Cools a 6 W processor module on an upright circuit board, and carries the fan.

- Datum: the board's face, at the module's centre.
- Module: 38 mm square, 3 mm high.
- On it lies a 30 mm square thermal pad, 1.5 mm thick, 3 W/(m K), to be squeezed by 0.3 mm.
- Board holes for M2.5 screws from behind: x ±23.5, y ±15 mm.
- Fan: 40 mm square, 10 mm deep, four M3 screws on a 32 mm pitch. It draws air away from the board.
- The fan's near face must be 15 to 20 mm above the board.
- Room air up to 35 °C.
- 3,000 a year.

Everything this piece needs can be drawn as one constant section, so it is a 6063 extrusion, 52 mm wide, sawn to 44 mm, then drilled and tapped.

Two 5 mm rails stand on the board and set the height under the base at 4.2 mm: module 3, pad 1.5, less 0.3 squeeze. The screws therefore can't crush the module. The pad costs about 3 K at 6 W.

Above a 3 mm base stand five fins, 10 mm high and 1.3 thick, with 3.3 mm gaps that stay open at both ends for the fan to draw through. Two 6 mm posts take the fan's screws at 17.2 mm. Roughly 7,600 mm² of surface at 30 W/(m² K) gives a rise near 26 K, to be tested.

CAD program (FreeCAD, mm):

```python
"""Heat sink."""

import math

import FreeCAD as App
import Part
from FreeCAD import Vector

CHIP_T = 3
THERMAL_T = 1.5
THERMAL_SQUEEZE = 0.3
SINK_W, SINK_L, SINK_RAIL, SINK_BASE, FIN_H, FIN_T, FIN_PITCH, FIN_POST = 52, 44, 5, 3, 10, 1.3, 4.6, 6
FAN_TAP = 9
SINK_RISE = CHIP_T + THERMAL_T - THERMAL_SQUEEZE
SINK_TOP = SINK_RISE + SINK_BASE + FIN_H
SINK_SCREWS = tuple((x, y) for x in (-23.5, 23.5) for y in (-15, 15))
FAN_P = 32  # pitch of the four screw holes


def polar(r, angle, x=0, y=0):
    return x + r * math.cos(math.radians(angle)), y + r * math.sin(math.radians(angle))


FAN_SCREWS = [polar(FAN_P / math.sqrt(2), 45 + 90 * k) for k in range(4)]


def hole(d, start, end, places=((0, 0),)):
    """Round cutters along z, d across, from start up to end."""
    return [Part.makeCylinder(d / 2, end - start, Vector(x, y, start)) for x, y in places]


def sink_profile():
    """The extrusion's section: two rails on the board, a base over the module, fins, and two posts for the fan."""
    side = SINK_W / 2
    inner = side - SINK_RAIL
    base_top = SINK_RISE + SINK_BASE
    points = [
        (-side, 0),
        (-inner, 0),
        (-inner, SINK_RISE),
        (inner, SINK_RISE),
        (inner, 0),
        (side, 0),
        (side, base_top),
    ]
    # posts and fins, from right to left
    fins = [(k * FIN_PITCH, FIN_T) for k in (2, 1, 0, -1, -2)]
    for x, width in [(FAN_P / 2, FIN_POST)] + fins + [(-FAN_P / 2, FIN_POST)]:
        right, left = x + width / 2, x - width / 2
        points += [(right, base_top), (right, SINK_TOP), (left, SINK_TOP), (left, base_top)]
    points.append((-side, base_top))
    points.append(points[0])
    return Part.Face(Part.makePolygon([Vector(x, -SINK_L / 2, z) for x, z in points]))


sink = sink_profile().extrude(Vector(0, SINK_L, 0))
# round every corner of the section
sink = sink.makeFillet(0.5, [e for e in sink.Edges if e.BoundBox.YLength > SINK_L / 2])
sink = sink.cut(
    hole(2.5, 0, SINK_TOP, SINK_SCREWS)  # M2.5
    + hole(3, SINK_TOP - FAN_TAP - 2, SINK_TOP, FAN_SCREWS)  # M3
)

result = sink
Part.show(result)
```
